On a prosthetic hand, a rubber cuff 2 mm thick covers the tilting wrist, and the back of it has an opening for a softer panel. From the hand's base the opening runs from 8.5 to 29 mm; it is 39.5 mm wide at the near end and 53 mm at the far end, with 4 mm corners, and follows the rounded back of the wrist. The tilt axis lies 11 mm from the base, about 25 mm below this skin. When the hand tilts 25 degrees toward the palm, the skin here must lengthen by about 11 mm together with the rubber around it, and it folds when the hand tilts 15 degrees back. The panel meets rain, soap and sunlight, and must peel off for service. Make 120 a year.

Stretch, weather and soap point to chloroprene rubber, press-moulded in a two-part tool whose cavity carries the surface pattern.

The panel fills the opening edge to edge and is bonded there with a contact adhesive that peels. Alone, this joint would open at the near and far ends: 11 mm over some 31 mm of free rubber is 35% of stretch, which at 50 Shore A pulls with about 0.6 N/mm², or 1 N per mm of edge, and an adhesive that peels by hand lets go at about that. So both ends have a lip 1 mm thick, moulded onto the last 2.3 mm of the panel's inside, that reaches 3.5 mm under the cuff and is bonded to the cuff's inside. The lips stiffen the ends and raise the pull by about a tenth, but over 3.5 mm it shears the adhesive with only some 0.3 N/mm², well within what a contact adhesive holds. The far lip ends 7 mm short of each corner, to clear the hand's frame; the corners themselves lie on that frame and are bonded to it. The panel's field is 2 mm thick, like the cuff's edge. Shallow hexagonal cells, 0.7 mm deep, are sunk into it. Their floors are the thin places that stretch first, while the net between them keeps the full thickness and stops a tear from running.

A rim 2.3 mm wide stands 0.7 mm above the field all round, so the bonded edge has 2.7 mm of rubber, or 3.8 mm with a lip, and stretches less than the middle. One rib, 2.2 mm wide and as high as the rim, crosses most of the field. Between the lips the inside is smooth and follows the wrist's curve.

CAD program (build123d, mm):

```python
"""Wrist panel. The stretch panel on the back of the wrist: hexagons inside a rim, one rib, and a lip under the cuff at each end.
X runs from the hand's base toward the fingertips, Y toward the thumb and Z out of the palm, so the panel's outside faces -Z. The tilt axis lies at X 11, Z 0."""

import functools
import math
from bisect import bisect
from itertools import accumulate
from build123d import *

CUT, KEEP = Mode.SUBTRACT, Mode.INTERSECT
ALONG_Y = Rot(-90, 0, 0)
PALM = ((-2, -26, 26, -26, 26, 2, 0), (8, -26, 26, -26, 26, 2, 0), (18, -27.5, 28.5, -25.5, 24.5, 2.1, 0), (28, -29.5, 32, -25.5, 21.5, 2.2, 0, 1, 0),
        (38, -33, 35, -25, 18.5, (2.6, 2.4), 0, 2, 1), (50, -37, 37, -24, 17, (3, 2.6), 0, 3, 2.5), (65, -41, 37, -23, 16.5, (3.3, 2.7), 1, 3, 4.5),
        (80, -44, 36, -21, 16.5, (3.6, 2.9), 2, 2.5, 5), (92, -45.5, 35, -18, 16.5, (3.8, 3.2), 3, 2, 5), (104, -45.5, 32.5, -15, 16.5, (4, 4.2), 3, 1.5, 4))
VALLEYS, VALLEY_WIDTH = (-25.5, -7.3, 10.7), 3.5
RUBBER_WALL = 2
PANEL_PLAN, PANEL_HIGH = ((8.5, -19.5, 4), (29, -26, 4), (29, 27, 4), (8.5, 20, 4)), -8
RIM_WIDTH = 2.3
NET_WIDTH = 0.9
CELL_DEPTH = 0.7
RIB_WIDTH = 2.2
RIB_HEIGHT = 0.7
WRIST_RIB = 16
PALM_CELLS = (30, 15)
LIPS = ((5, 10.8, -19.5, 20), (26.7, 32.5, -19, 20))  # x0, x1, y0, y1; the far one ends short of the corners, to clear the hand's frame
LIP_THICK, LIP_PLAY = 1, 0.1  # the play is the adhesive's room under the cuff


def sin(degrees):
    return math.sin(math.radians(degrees))


def cos(degrees):
    return math.cos(math.radians(degrees))


def outline(*corners):
    """A flat face through corners (x, y), or (x, y, radius) where one is rounded."""
    face = Face(Wire.make_polygon([c[:2] for c in corners]))
    for x, y, radius in (c for c in corners if len(c) > 2):
        face = face.fillet_2d(radius, [face.vertices().sort_by_distance((x, y, 0))[0]])
    return face if face.normal_at().Z > 0 else -face


def upright(face, z0, z1):
    """A plan extruded along Z."""
    return Solid.extrude(Pos(0, 0, z0) * face, (0, 0, z1 - z0))


def block(x0, x1, y0, y1, z0, z1):
    return Solid.make_box(x1 - x0, y1 - y0, z1 - z0, Plane((x0, y0, z0)))


def section(x, y0, y1, z0, z1, above, below, mid, tilt, dip, flute, points=12):
    """The outline across X, widest at height mid. above, below: 2 an ellipse, 5 nearly square.
    The top rises by tilt toward y1 and sinks by dip in its middle; flute is the depth of the valleys between the knuckles."""
    edges = []
    for high, power, top in ((z1 - mid, above, 1), (z0 - mid, below, 0)):
        fine = []
        for k in range(241):
            u = math.copysign(abs(cos(k * 0.75)) ** (2 / power), 120 - k)
            y, rise = (y0 + y1 + (y1 - y0) * u) / 2, abs(sin(k * 0.75)) ** (2 / power) if 0 < k < 240 else 0
            valley = flute * sum(math.exp(-abs((y - at) / VALLEY_WIDTH) ** 1.6) for at in VALLEYS)
            fine.append(Vector(x, y, mid + rise * (high + (tilt * u - dip * (1 - u * u) ** 2 - valley / 3 if top else valley))))
        run = [0, *accumulate((b - a).length for a, b in zip(fine, fine[1:]))]
        spots = [(bisect(run, s := run[-1] * k / points) - 1, s) for k in range(1, points)]
        through = [fine[0], *(fine[i] + (fine[i + 1] - fine[i]) * ((s - run[i]) / (run[i + 1] - run[i])) for i, s in spots), fine[-1]]
        ways = [Vector(0, 0, math.copysign(run[-1] / points, way * high)) for way in (1, -1)]
        edges.append(Edge.make_spline(through, ways, parameters=list(range(points + 1)), scale=False))
    return Wire(edges)


def filled(row):
    """A row with what it leaves off."""
    fullness = row[5] if isinstance(row[5], tuple) else (row[5], row[5])
    return (*row[:5], *fullness, row[6] if len(row) > 6 else (row[3] + row[4]) / 2, *(*row[7:], 0, 0, 0)[:3])


def dome(row, depth):
    """Rows that close an end over depth."""
    x, y0, y1, z0, z1, above, below, mid = row[:8]
    y = (y0 + y1) / 2
    return [(x + depth * (1 - math.sqrt(1 - f * f)), y + (y0 - y) * f, y + (y1 - y) * f, mid + (z0 - mid) * f, mid + (z1 - mid) * f, above, below, mid, 0, 0, 0)
            for f in (0.1, 0.25, 0.4, 0.55, 0.7, 0.8, 0.9, 0.96, 1)]


def even(rows, count):
    """Rows at even steps, on curves through the given ones that never overshoot them."""
    steps = [math.hypot(b[0] - a[0], max(abs(v - u) for u, v in zip(a[1:5], b[1:5]))) for a, b in zip(rows, rows[1:])]
    rates = [[(v - u) / h for u, v in zip(a, b)] for a, b, h in zip(rows, rows[1:], steps)]
    slopes = [rates[0], *([2 * p * q / (p + q) if p * q > 0 else 0 for p, q in zip(a, b)] for a, b in zip(rates, rates[1:])), rates[-1]]
    out = []
    for i in range(count):
        s, k = i * sum(steps) / (count - 1), 0
        while k < len(steps) - 1 and s > steps[k]:
            s, k = s - steps[k], k + 1
        t, h = s / steps[k], steps[k]
        out.append([(1 + 2 * t) * (1 - t) ** 2 * a + t * (1 - t) ** 2 * h * p + t * t * (3 - 2 * t) * b + t * t * (t - 1) * h * q
                    for a, b, p, q in zip(rows[k], rows[k + 1], slopes[k], slopes[k + 1])])
    return out


def laid(rows, wall=0, start=0, end=0, count=18):
    """The rows of a body, wall further in, with domes of depth start and end."""
    rows = [filled(r) for r in rows]
    near = [(rows[max(k - 1, 0)], rows[min(k + 1, len(rows) - 1)]) for k in range(len(rows))]
    rows = [(r[0], *(r[i] + wall * math.hypot(1, (b[i] - a[i]) / (b[0] - a[0])) * (1 if i % 2 else -1) for i in range(1, 5)), *r[5:]) for r, (a, b) in zip(rows, near)]
    if start:
        rows = dome((rows[0][0] + wall, *rows[0][1:]), start - wall) + rows[1:]
    if end:
        rows = rows[:-1] + dome((rows[-1][0] - wall, *rows[-1][1:]), wall - end)[::-1]
    return even(rows, count)


@functools.cache
def body(rows, wall=0, start=0, end=0, count=18, points=12):
    """A smooth solid along X through rows; with wall, the same solid so much further in (further out, if negative)."""
    return Solid.make_loft([section(*r, points) for r in laid(rows, wall, start, end, count)])


def honeycomb(solid, around, along, wanted):
    """The shallow hexagonal cells of the panel, as cutters with hollow floors: around a lofted solid and along it, where wanted(middle) says so."""
    top, bottom = sorted(solid.faces().filter_by(GeomType.BSPLINE).sort_by(SortBy.AREA)[-2:], key=lambda f: -f.position_at(0.5, 0.5).Z)
    turned_round = (top.position_at(0, 0.5) - bottom.position_at(0, 0.5)).length < 1
    place = lambda u, v: (top, u % 2, v) if u % 2 < 1 else (bottom, 2 - u % 2 if turned_round else u % 2 - 1, v)
    cells = []
    for i in range(around):
        for j in range(1, along - i % 2):
            u, v = (i + 0.25) * 2 / around, (j + i % 2 / 2) / along
            face, *at = place(u, v)
            middle = face.position_at(*at)
            if not wanted(middle):
                continue
            plane = Plane(middle, z_dir=face.normal_at(middle))
            spots = [place(u + cos(60 * k) * 4 / 3 / around, v + sin(60 * k) / math.sqrt(3) / along) for k in range(6)]
            corners = [plane.to_local_coords(f.position_at(a, b)) for f, a, b in spots]
            crown = sum(c.X ** 2 + c.Y ** 2 for c in corners) / max(-2 * sum(c.Z for c in corners), 1)
            cell = upright(outline(*((c.X, c.Y) for c in (c - c.normalized() * NET_WIDTH * 0.6 for c in corners))), -3, 0.9)
            cells.append(plane * (cell - Pos(0, 0, -crown - CELL_DEPTH) * ALONG_Y * Solid.make_sphere(crown)))
    return cells


def palm_body(wall=0):
    return body(PALM, wall, count=16)


def plan_zone(plan, inset=0, z0=-40, z1=60):
    face = outline(*plan)
    return upright(Face(face.outer_wire().offset_2d(-inset)) if inset else face, z0, z1)


def panel_zone(inset=0):
    return plan_zone(PANEL_PLAN, inset, -40, PANEL_HIGH - inset)


def rimmed(zone, field):
    """A piece of the palm's skin whose rim stands higher than its field."""
    with BuildPart() as patch:
        add(palm_body(-RIB_HEIGHT))
        add(zone, mode=KEEP)
        add(field - palm_body(), mode=CUT)
        add(palm_body(RUBBER_WALL), mode=CUT)
    return patch.part


def palm_cells(field, wanted):
    return [cell for cell in (whole & field for whole in honeycomb(palm_body(), *PALM_CELLS, wanted)) if cell]


field = panel_zone(RIM_WIDTH) - block(WRIST_RIB, WRIST_RIB + RIB_WIDTH, -17, 17, -40, 0)
cuff = block(0, 40, -40, 40, -30, -5) - panel_zone() - palm_body(RUBBER_WALL + LIP_PLAY)  # the room that the cuff takes round the panel and over its lips
with BuildPart() as lips:
    add([block(*lip, -30, PANEL_HIGH) for lip in LIPS])
    add(palm_body(RUBBER_WALL / 2), mode=KEEP)
    add(palm_body(RUBBER_WALL + LIP_PLAY + LIP_THICK), mode=CUT)
with BuildPart() as panel:
    add(rimmed(panel_zone(-0.5), field))  # a little too wide, until the cuff's room is cut away
    add(lips.part)
    add(cuff, mode=CUT)
    add(palm_cells(field, lambda p: p.Z < -9 and 9 < p.X < 29), mode=CUT)

result = panel.part
```
